The lock of a robot's food door turns on one small lever. The datum is its pivot: y runs away from the door, x sideways.

- Pivot: a fixed brass neck 7 mm in diameter and 3.4 mm long.
- Door: a tongue 2 mm thick lies at x 0 and comes in along y, but not level: the door leans, so the tongue slopes 14 degrees down towards its tip, and it swings in about 22 degrees downward. It has a window 10 mm high and 11.3 mm long. The bar to be held lies beyond the window, about 30 mm ahead of the pivot.
- Release: a solenoid's 3 mm pin at y 60 pulls up to 10 mm towards -x with 10 N. A spring returns it with 1.2 N.
- The door pushes outward with 20 N, and a customer may tug with 50 N more.
- Pushing the door shut must lock it without power. Staff must be able to release it by hand.
- Damp air near food; 50 a year.

The lever and the pin move in one plane, and the window is high enough for the tongue's slope, so a flat profile does the work: 3 mm stainless 304, laser-cut and tumbled, with no bends. It turns freely on the 3.4 mm long neck, with a 7.3 mm hole.

The hook's ledge stands 30.5 mm ahead of the pivot and the pin pulls at 60, so the force doubles. At friction 0.6, release takes 0.6 x 20 x 30.5/60 + 1.2 = 7.3 N of the 10 available.

A swing of 9.4 degrees uses the 10 mm stroke. It moves the hook's tip about 5 mm and past the tongue with 1.3 mm to spare.

The nose has a 45 degree ramp, so the closing door pushes the lever aside. The tail ends in an open slot 3.3 mm wide, in which the pin can slide as the lever turns. A finger can press the same tail.

The neck behind the hook is 7 mm wide. At 70 N it sees 70 x 6.5/24.5 + 70/21 = 22 MPa. The sloping bar also pushes the hook upward with 70 x sin 14 = 17 N, which adds 17 x 16.5/10.5 = 27 MPa at the neck's root. The sum of 49 MPa is far below the 200 or so at which 304 yields.

CAD program (OpenSCAD, mm):

```openscad
// Pawl. Its tail is twice as long as its hook. Without power, it is pressed aside by hand once the rear panel is off.

$fn = 96;

PAWL_T = 3;
PAWL_TAIL = 60;
// corners: x, y, radius
PAWL = [
    [-1.5, -30.5, 0], [-3, -32, 0], [4, -39, 1], [10, -39, 3], [10, 3, 5],
    [5, 9, 2], [5, PAWL_TAIL + 6, 1], [-5, PAWL_TAIL + 6, 1], [-5, 9, 2],
    [-8, 4, 3], [-8, -8, 5], [3, -14, 2], [3, -30.5, 0.5]
];
SLEEVE = [[16, 11.5], [7, 3.4]];
SLOT_W = 3.3;

function xy(p) = [p[0], p[1]];
function unit(v) = v / norm(v);

// The points of one corner: an arc that touches both of its sides, or the sharp corner itself.
function corner(before, p, after) =
    let (
        at = xy(p),
        radius = p[2],
        back = unit(xy(before) - at),
        on = unit(xy(after) - at),
        half = acos(back * on) / 2,
        middle = at + unit(back + on) * radius / sin(half),
        start = at + back * radius / tan(half) - middle,
        from = atan2(start[1], start[0]),
        turn = sign(on[0] * back[1] - on[1] * back[0]) * (180 - 2 * half),
        steps = ceil($fn * abs(turn) / 360)
    )
    radius == 0
        ? [at]
        : [for (i = [0 : steps])
            let (a = from + turn * i / steps)
            middle + radius * [cos(a), sin(a)]];

// A face through corners [x, y, radius].
module outline(corners) {
    n = len(corners);
    polygon([
        for (i = [0 : n - 1])
            each corner(corners[(i + n - 1) % n], corners[i], corners[(i + 1) % n])
    ]);
}

module slot(d, ys) {
    hull()
        for (y = [ys[0] + d / 2, ys[1] - d / 2])
            translate([0, y]) circle(d = d);
}

module pawl() {
    linear_extrude(height = PAWL_T, center = true)
        difference() {
            outline(PAWL);
            circle(d = SLEEVE[1][0] + 0.3);
            slot(SLOT_W, [PAWL_TAIL - 2, 2 * PAWL_TAIL]);
        }
}

pawl();
```
